At each end of a drone battery's chain of cells, two 18 mm cells lie in parallel and their current must reach a circuit board above them: 24 A steadily, 40 A for two seconds. From the lower cell's centre, the upper one lies 9.8 mm aside and 16.9 mm up, and the board, 1 mm thick, has its underside 27.9 mm up, with a slot 11 x 1 mm centred 6.5 mm to the same side. At the chain's plus end, each can's rim is minus and lies 0.3 mm below the cap that it surrounds; a paper ring 0.3 mm thick covers it. The pack is shaken by the rotors, and 6,000 of these conductors are needed a year.

Current decides the section. A copper band 10 mm wide and 0.3 mm thick has 3 mm², so 24 A is 8 A/mm². About 30 mm of it has 0.18 milliohm and loses 0.1 W. Nickel is easier to weld, but would lose about four times as much.

The strip stays flat: one rounded band runs over both cell ends, and a tab of the same width rises from the upper cell, so the section doesn't shrink where the whole current flows. The tab passes through the board's slot and stands 1 mm above it, enough for a solder joint.

At 0.3 mm the copper can be laser-welded to the cells. At the plus end the band crosses the cans' rims, so the paper rings must be on before it is welded, or it could short the cells. With 6,000 a year and no bends, it is blanked in a simple stamping die.

CAD program (CadQuery, mm):

```python
"""Side strip. The lower cell's centre is at x = 19.55, y = 11, and y points up to the board."""

import math
import cadquery as cq

CELL_PITCH = 19.55
CELL_Z = 11
STRIP_T = 0.3
STRIP_W = 10
TAB_X = 26
PACK_BOARD_Z = 38.9
PACK_BOARD_T = 1


def sin(degrees):
    return math.sin(math.radians(degrees))


UPPER_CELL_Z = CELL_Z + CELL_PITCH * sin(60)
TAB_TOP = PACK_BOARD_Z + PACK_BOARD_T + 1


def make_side_strip():
    """Band between cell centres, and a tab that rises from the upper row."""
    band = (
        cq.Workplane("XY")
        .center(1.25 * CELL_PITCH, (CELL_Z + UPPER_CELL_Z) / 2)
        .slot2D(CELL_PITCH + STRIP_W, STRIP_W, 60)
        .extrude(STRIP_T / 2, both=True)
    )
    tab_bottom = UPPER_CELL_Z - STRIP_W / 2
    tab = (
        cq.Workplane("XY")
        .center(TAB_X, (tab_bottom + TAB_TOP) / 2)
        .rect(STRIP_W, TAB_TOP - tab_bottom)
        .extrude(STRIP_T / 2, both=True)
    )
    return band.union(tab)


result = make_side_strip()
```
